- What it does: carries a depth camera that looks forward and 21° upward through a window in a robot's nose.
- Datum: deck top, midway between two M4 nuts at x ±46; y rearward, z up.
- Camera: 72 wide, 20 high, 20 deep, 55 g. The centre of its back is at y 18.3, z 16.7, and the back leans 21° from upright, top to the rear.
- Camera threads: M3 in its back at x ±22, level with that centre.
- A fixed lead, 7 mm thick, leaves the middle of the back.
- The deck ends 10 mm ahead of the nuts.
- The camera is mounted on the bench; the assembly is then screwed to the deck from above.
- Seen through the window, the part must not shine.
- Yearly need: 3,000.

The camera offers its back and the deck offers its top, so one bent angle joins them. I use 2 mm mild steel, laser-cut with a single bend that sets the 21°. Black paint keeps it from shining behind the window.

The foot runs forward under the camera, from the bend to 8 mm ahead of the nuts, which keeps it on the deck. The bracket is 108 mm wide. That puts the deck screws at x ±46, 10 mm outside the camera's ends, where a driver reaches them with the camera in place.

The leaning plate carries two 3.4 mm holes for the camera's screws. Between them a 12 mm notch is open at the top, so the fixed lead drops in sideways and needn't be threaded through a hole. The plate ends about 1 mm below the camera's upper edge.

The model, in CadQuery:

```python
"""Camera bracket, drawn in the robot's coordinates: the brief's datum lies at (0, -231, 205), and the axes run the same way."""

import math
import cadquery as cq

SIDES = (1, -1)  # right, left
CLEAR = {3: 3.4, 4: 4.5, 5: 5.5, 6: 6.6, 8: 9}  # ISO 273 clearance holes


def both_sides(points):
    """Points of the right side, and their mirror images on the left."""
    return [(s * x, y) for s in SIDES for x, y in points]


FACET_AT = (0, -237, 231)
FACET_TILT = 21
DECK_Z = 200
DECK_T = 5
DECK_TOP = DECK_Z + DECK_T
DEPTH_CAMERA, DEPTH_CAMERA_N, DEPTH_CAMERA_SCREW_X = (72, 20, 20), 6, 22
CAMERA_BRACKET_SCREWS = both_sides([(46, -231)])
SMALL_SHEET = 2
FACET = cq.Location(FACET_AT, (1, 0, 0), -FACET_TILT)

back = DEPTH_CAMERA_N + DEPTH_CAMERA[1]
tilt = math.radians(FACET_TILT)
half = SMALL_SHEET / 2

# The middle plane of the sheet: its upper end and its bend
_, top_y, top_z = (FACET * cq.Location((0, back + half, 9))).toTuple()[0]
z = DECK_TOP + half
bend_y = top_y - (top_z - z) * math.tan(tilt)

# Corners of the bend on either face of the sheet
miter = half * math.tan((math.pi / 2 - tilt) / 2)
inside = (bend_y - miter, z + half)
outside = (bend_y + miter, z - half)
dy, dz = half * math.cos(tilt), half * math.sin(tilt)

bracket = (
    cq.Workplane("YZ")
    .polyline([
        (-239, z - half),
        outside,
        (top_y + dy, top_z - dz),
        (top_y - dy, top_z + dz),
        inside,
        (-239, z + half),
    ])
    .close()
    .extrude(54, both=True)
    .edges(cq.selectors.NearestToPointSelector((0, *inside)))
    .fillet(SMALL_SHEET)
    .edges(cq.selectors.NearestToPointSelector((0, *outside)))
    .fillet(2 * SMALL_SHEET)
)

deck_holes = (
    cq.Workplane("XY", origin=(0, 0, DECK_TOP))
    .pushPoints(CAMERA_BRACKET_SCREWS)
    .circle(CLEAR[4] / 2)
    .extrude(10, both=True)
)

# Sketch plane behind the tilted sheet, facing the camera
behind = cq.Plane(FACET * cq.Location((0, back + 4, 0), (1, 0, 0), 90))
camera_holes = (
    cq.Workplane(behind)
    .pushPoints(both_sides([(DEPTH_CAMERA_SCREW_X, 0)]))
    .circle(CLEAR[3] / 2)
    .extrude(5)
)
# notch for the lead
notch = (
    cq.Workplane(behind)
    .placeSketch(cq.Sketch().push([(0, 7.5)]).rect(12, 25).reset().vertices().fillet(3))
    .extrude(5)
)

result = bracket.cut(deck_holes).cut(camera_holes).cut(notch)
```
